Eight of these plates, stacked at 4 mm pitch in front of one another, split and cool the arc in each pole of a 690 V, 630 A switch, which makes 640,000 a year. From the centre of the fixed contact, 23 mm wide and 8 mm high, two insulating cheeks stand 36.6 mm apart, each 1.5 mm thick with slots from 9 to 17 mm above centre; a pair of blades, 31 mm wide overall, sweeps through the stack from front to back and reaches 5 mm above centre, and the chamber's vented end wall is 24.5 mm above. Electricians must be able to see the contacts from the front, past the plates, which must not corrode in years of panel air.

An arc is drawn toward steel, so the plate surrounds the contact on three sides and leaves the fourth open for the blades. It is low-carbon steel, which is magnetic and cheap, blanked in one stroke and nickel plated against rust.

A V-shaped notch starts 6 mm above the contact's centre at the sides and rises to 12 mm in the middle. The arc is pulled up into it and cut by the stack. The open notch also leaves the contacts in view.

Legs run down on both sides to 3 mm below centre, so there is steel beside the arc where it starts. Between blades and cheek there are (36.6 - 31) / 2 = 2.8 mm. A leg 1.6 mm wide leaves 1.2 mm for the blades, and is just wider than the 1.5 mm sheet, about as narrow as it blanks cleanly.

At 4 mm pitch, 2.5 mm stays open between plates for the gas. Tabs 8 mm long press into the cheeks' slots. The top edge ends 5.5 mm below the vented wall.

The model, in CadQuery:

```python
"""Arc plate. A splitter whose legs reach down beside the blades; its notch leaves the contacts in sight.

Drawn as seen from the front, y up; y = 0 lies 43 mm below the centre of the fixed contact.
"""

import cadquery as cq

SPLITTER_T = 1.5
SPLITTER_W, SPLITTER_Y, SPLITTER_LEG, VEE_Y, TAB_Y = 36.6, (40, 62), 1.6, (49, 55), (52, 60)
CHEEK_T = 1.5


def outline(corners, height):
    """A plate from a polygon of (x, y) or (x, y, corner radius)."""
    body = cq.Workplane("XY").polyline([c[:2] for c in corners]).close().extrude(height)
    for x, y, r in (c for c in corners if len(c) == 3):
        body = body.edges(cq.selectors.NearestToPointSelector((x, y, height / 2))).fillet(r)
    return body


def about_y(half):
    return half + [(-c[0], *c[1:]) for c in reversed(half)]


(low, high), side = SPLITTER_Y, SPLITTER_W / 2
plate = outline([(0, VEE_Y[1], 3), *about_y([(side - SPLITTER_LEG, VEE_Y[0], 1.5), (side - SPLITTER_LEG, low, 0.7), (side, low, 0.7), (side, TAB_Y[0]),
                                             (side + CHEEK_T, TAB_Y[0], 0.5), (side + CHEEK_T, TAB_Y[1], 0.5), (side, TAB_Y[1]), (side, high, 1)])],
                SPLITTER_T)

result = plate
```
